Astride two steel lugs, 15 mm apart, a truck's steering arm pitches on a pin; this piece ends its downward travel and helps to fit its gas spring. Fully down, the arm points away from the truck, 13° above level, and its slot's end face, 46 mm along the arm, meets the piece about 40 mm from the pivot, measured across the arm; a person may lean on the grips, 720 mm out, with 400 N. The spring's lower eye, 16 mm across, belongs 21 mm outward of the pivot and 23 mm below it, but the free spring of 1,800 N reaches 4.8 mm too far, so something here must push the eye up to its pin hole and let go again. A fixed steel nose between the lugs, 0.5 mm behind the eye's rim, keeps the eye from slipping toward the truck meanwhile. Needed: 200 a year.

Leaning on the grips presses the stop with 400 × 720 / 40 = 7.2 kN, so it should be solid steel, welded to both lugs. I cut it by laser from 15 mm S355, which just fills the gap. Its outer face leans with the arm's slot end, so the two meet flat.

The same block carries the jack: an M8 thread, 13 mm long, aimed at the centre of the spring's eye and leaning 35° from upright, which brings its outer end out below the stop face, where a key can reach. The thread starts 15 mm from the eye's centre. That leaves 7 mm beside the eye's rim, enough for the 4.8 mm by which the spring is too long. Once the pin is in, the screw is backed off. The outline is cut first, and the slanting hole is drilled and tapped afterwards.

The model, in FreeCAD:

```python
"""Tiller toe. Lies between the lugs; the end of the arm's slot meets it when lowered.
Drawn in the truck's frame: the pivot is at x = -900, z = 440, outward is -X and Z is up."""

import math
import FreeCAD as App
import Part
from FreeCAD import Vector

PIVOT_X = -900
PIVOT_Z = 440
TILLER_LEAN = 13
TILLER_DOWN = 90
PIVOT_OFF = -14
ARM_SLOT_END = 46
TILLER_STOP_T = 15
SPRING_FOOT = (-27, 1)
TOE_Z = 22
JACK = 8
JACK_LEAN = 35
JACK_SEAT = (15, 28)


def polar(r, angle):
    return Vector(r * math.cos(math.radians(angle)), 0, r * math.sin(math.radians(angle)))


def tiller_at(pitch):
    turn = App.Rotation(Vector(0, 1, 0), TILLER_LEAN - 90 - pitch)
    return App.Placement(Vector(PIVOT_X, 0, PIVOT_Z), turn) * App.Placement(Vector(0, 0, -PIVOT_OFF), App.Rotation())


def on_arm(x, z, pitch=0):
    """Where a point of the tiller's middle plane lies in the truck's side view."""
    return tiller_at(pitch).multVec(Vector(x, 0, z))


def by_eye(down, back, lean):
    """A point of the side view so far down a line that leans through the gas spring's lower eye, and so far behind that line."""
    return on_arm(*SPRING_FOOT) + polar(down, 270 - lean) + polar(back, -lean)


JACK_AXIS = polar(1, 270 - JACK_LEAN)


def tiller_toe_blank():
    end = [on_arm(x, z, TILLER_DOWN) for x, z in ((ARM_SLOT_END, TOE_Z + TILLER_STOP_T), (ARM_SLOT_END, TOE_Z))]
    near, far = JACK_SEAT
    corners = end + [by_eye(down, back, JACK_LEAN) for down, back in ((near, -13), (near, JACK), (far, JACK), (far, -JACK))]
    profile = Part.Face(Part.makePolygon(corners + corners[:1]))
    profile.translate(Vector(0, -TILLER_STOP_T / 2, 0))
    return profile.extrude(Vector(0, TILLER_STOP_T, 0))


near, far = JACK_SEAT
bore = Part.makeCylinder(JACK / 2, far - near, by_eye(near, 0, JACK_LEAN), JACK_AXIS)
toe = tiller_toe_blank().cut(bore)

result = toe
Part.show(result)
```
